Four arms of a small quadcopter meet at its centre, and this part closes the joint from below. It also carries the payload. Datum: craft centre, x across, y along.

1. Clamp the arm roots against a deck above them, with M3 screws at (±15, ±27) and (±23.5, ±24.5).
2. Leave the heads of four M3 screws within reach of a key from below. They are 5.7 mm across, on a 30.5 mm square about the centre.
3. Hold 0.5 kg (5 N) on a 12 mm webbing strap under the centre. Above the part, a space 5 mm high is free of arms for 9 mm fore and aft of the centre.
4. Fit, with any screw heads, in the 5.5 mm between the arms and the ground.
5. Stand 100 N up at one motor, at (±90, ±68), in a hard landing.
6. Keep mass low. 3,000 are needed a year, for dry outdoor use.

Only the arm roots need covering, so the plate ends 34 mm fore and aft of the centre instead of running the length of the craft. It is routed from 2 mm 7075-T6 sheet, strong for its mass. With 1.65 mm button heads below it, 1.85 mm remains to the ground.

The eight clamping holes are 3.2 mm, with clearance, since the deck above can do the locating. Four 6.5 mm holes let a key and the 5.7 mm stack screw heads through.

The payload strap passes up one 15 × 3 mm slot and down the other, at x = ±8. Between the slots a window leaves two bars 2.5 mm wide. Half the payload at the middle of a 15 mm bar gives 2.5 × 15 / 4 / (2.5 × 2² / 6) = 5.6 MPa, which is slight. Two more windows fore and aft save mass.

The part in CadQuery (millimetres):

```python
"""Bottom plate."""

import math

import cadquery as cq

SIDES = (-1, 1)
PLATE_T = 2
ROOT_POST = (15, 27)  # the standoff on each arm's first screw
ROOT_NUT = (23.5, 24.5)  # the press nut on its second
STACK = 30.5  # standard square of the board stack, M3
M3_HOLE = 3.2
HEAD_HOLE = 6.5
PAYLOAD_SLOT_L, PAYLOAD_SLOT_W, PAYLOAD_SLOT_X = 15, 3, 8  # for a 12 mm payload strap
REAR_ROOT = [(16.5, 10, 14), (29.5, 22, 4), (26, 32.5, 4)]
FRONT_ROOT = [(x, -y, r) for x, y, r in reversed(REAR_ROOT)]
BOTTOM_EDGE = [(9, -34, 5), *FRONT_ROOT, *REAR_ROOT, (9, 34, 5)]
BOTTOM_WINDOWS = [[(10, -29, 3), (10, -14, 3)], [(4, -7.5, 2), (4, 7.5, 2)], [(10, 14, 3), (10, 29, 3)]]


def square(side, y=0):
    return [(i * side / 2, y + j * side / 2) for j in SIDES for i in SIDES]


def mirrored(x, y):
    return [(i * x, j * y) for j in SIDES for i in SIDES]


def pair(x, y):
    return [(i * x, y) for i in SIDES]


ROOT_POSTS = mirrored(*ROOT_POST)


def outline(corners):
    """A closed wire inside corners (x, y, radius)."""
    wire = cq.Workplane("XY")
    for i, (x, y, r) in enumerate(corners):
        corner = cq.Vector(x, y, 0)
        before = (cq.Vector(*corners[i - 1][:2], 0) - corner).normalized()
        after = (cq.Vector(*corners[(i + 1) % len(corners)][:2], 0) - corner).normalized()
        half_angle = before.getAngle(after) / 2
        setback = r / math.tan(half_angle)
        start = corner + before * setback
        middle = corner + (before + after).normalized() * (r / math.sin(half_angle) - r)
        end = corner + after * setback
        wire = wire.lineTo(start.x, start.y) if i else wire.moveTo(start.x, start.y)
        wire = wire.threePointArc((middle.x, middle.y), (end.x, end.y))
    return wire.close()


def other_side(corners):
    return [(-x, y, r) for x, y, r in reversed(corners)]


def symmetric(half):
    return outline(half + other_side(half))


plate = symmetric(BOTTOM_EDGE).extrude(PLATE_T)
for window in BOTTOM_WINDOWS:
    plate = plate.cut(symmetric(window).extrude(PLATE_T))

result = (
    plate.faces(">Z")
    .workplane(origin=(0, 0, 0))
    .pushPoints(pair(PAYLOAD_SLOT_X, 0))
    .slot2D(PAYLOAD_SLOT_L, PAYLOAD_SLOT_W, 90)
    .cutThruAll()
    .faces(">Z")
    .workplane(origin=(0, 0, 0))
    .pushPoints(ROOT_POSTS + mirrored(*ROOT_NUT))
    .hole(M3_HOLE)
    .faces(">Z")
    .workplane(origin=(0, 0, 0))
    .pushPoints(square(STACK))
    .hole(HEAD_HOLE)
)
```
